Gives the keypad of an outdoor robotic mower a smooth dark face round its keys and lamps.

- It is glued into a recess of 102.4 × 74.4 mm with corners of 3.2, about 0.5 mm deep at its shallowest, in the corners. Datum: the recess's middle, x across, y to the rear.
- Ten soft keys, 12.5 × 10.5 mm with corners of 2, stand up through it at x = 0, ±17.5 and ±35, in rows at y = 17.0 and −1.0. They must move freely.
- Four light guides, Ø3.0 at their tips, come up at x = ±9.5 and ±28.5, y = −20.0.
- Sun, rain and fingers.
- 30,000 a year.

A flat piece with fourteen holes is a single stroke of a steel-rule die. PET cuts cleanly and keeps its size when wet.

At 0.5 thick the film fills the recess in the corners, so there is hardly an edge for a fingernail to lift there. Its outline of 102 × 74 leaves 0.2 all round for placing it by hand.

The key holes are 13.3 × 11.3 with corners of 2.4. That gives 0.4 on each side, so a key pressed off-centre doesn't rub on the film. The lamp holes are Ø3.6, 0.3 clear of the guides. I prefer open holes to a closed film over the keys, which would have to flex at each press.

The part in build123d (millimetres):

```python
"""Keypad film."""

import math
from build123d import *

def oblong(x0, x1, y0, y1, r=0):
    return [(x0, y0, r), (x1, y0, r), (x1, y1, r), (x0, y1, r)]


def centred(width, length, r=0, x=0, y=0):
    return oblong(x - width / 2, x + width / 2, y - length / 2, y + length / 2, r)


DRAFT = 1
KEYPAD_W = 102
KEYPAD_L = 74
KEYPAD_Y = -81
KEYPAD_TILT = 3
FILM_T = 0.5
KEY_W, KEY_L, KEY_PITCH, LAMP_PITCH, LAMP_HOLE = 12.5, 10.5, 17.5, 19, 3.6
KEYS = [(k * KEY_PITCH, y) for y in (-64, -82) for k in range(-2, 3)]
LAMPS = [((k - 1.5) * LAMP_PITCH, -101) for k in range(4)]


def tan(degrees):
    return math.tan(math.radians(degrees))


def border(corners, grow=0.0):
    """Lines and arcs through corners (x, y, radius), anticlockwise, moved out all round by grow."""
    points, edges, ends = [Vector(c[0], c[1]) for c in corners], [], []
    for k, corner in enumerate(corners):
        a, b = (points[k] - points[k - 1]).normalized(), (points[(k + 1) % len(points)] - points[k]).normalized()
        turn = math.atan2(a.cross(b).Z, a.dot(b))
        at = points[k] + Vector(a.Y + b.Y, -a.X - b.X) * (grow / (1 + a.dot(b)))
        r = max(corner[2] + math.copysign(1, turn) * grow, 0.3) if len(corner) > 2 and corner[2] else 0
        back = r * math.tan(abs(turn) / 2)
        ends.append((at - a * back, at + b * back, a))
    for k, (start, end, way) in enumerate(ends):
        edges.append(Edge.make_line(ends[k - 1][1], start))
        if (end - start).length > 1e-6:
            edges.append(Edge.make_tangent_arc(start, way, end))
    return edges


def outline(corners, grow=0.0, plane=Plane.XY):
    return plane * Face(Wire(border(corners, grow)))


def block(corners, z0, z1, draft=DRAFT, grow=0.0):
    """The outline at z0, drawn to z1 and narrowing by the draft on the way."""
    face = outline(corners, grow)
    face = face if face.normal_at().Z > 0 else -face
    solid = Solid.extrude_taper(face, (0, 0, abs(z1 - z0)), draft) if draft else Solid.extrude(face, (0, 0, abs(z1 - z0)))
    return Pos(0, 0, z0) * (solid if z1 > z0 else solid.mirror(Plane.XY))


def peg(x, y, z0, z1, d, draft=0):
    """A round of diameter d at z0 that widens by the draft toward z1."""
    plane, height = Plane((x, y, z0), z_dir=(0, 0, z1 - z0)), abs(z1 - z0)
    return Solid.make_cone(d / 2, d / 2 + height * tan(draft), height, plane) if draft else Solid.make_cylinder(d / 2, height, plane)


def cut(*shapes):
    add(list(shapes), mode=Mode.SUBTRACT)


def film_holes():
    """Keys and lamps on the sloping film."""
    along = lambda places: [(x, (y - KEYPAD_Y) / math.cos(math.radians(KEYPAD_TILT))) for x, y in places]
    return [centred(KEY_W + 0.8, KEY_L + 0.8, 2.4, x, y) for x, y in along(KEYS)], along(LAMPS)


keys, lamps = film_holes()
with BuildPart() as film:
    add(block(centred(KEYPAD_W, KEYPAD_L, 3), 0, FILM_T, 0))
    cut(*[block(key, 0, FILM_T, 0) for key in keys], *[peg(x, y, 0, FILM_T, LAMP_HOLE) for x, y in lamps])

result = film.part
```
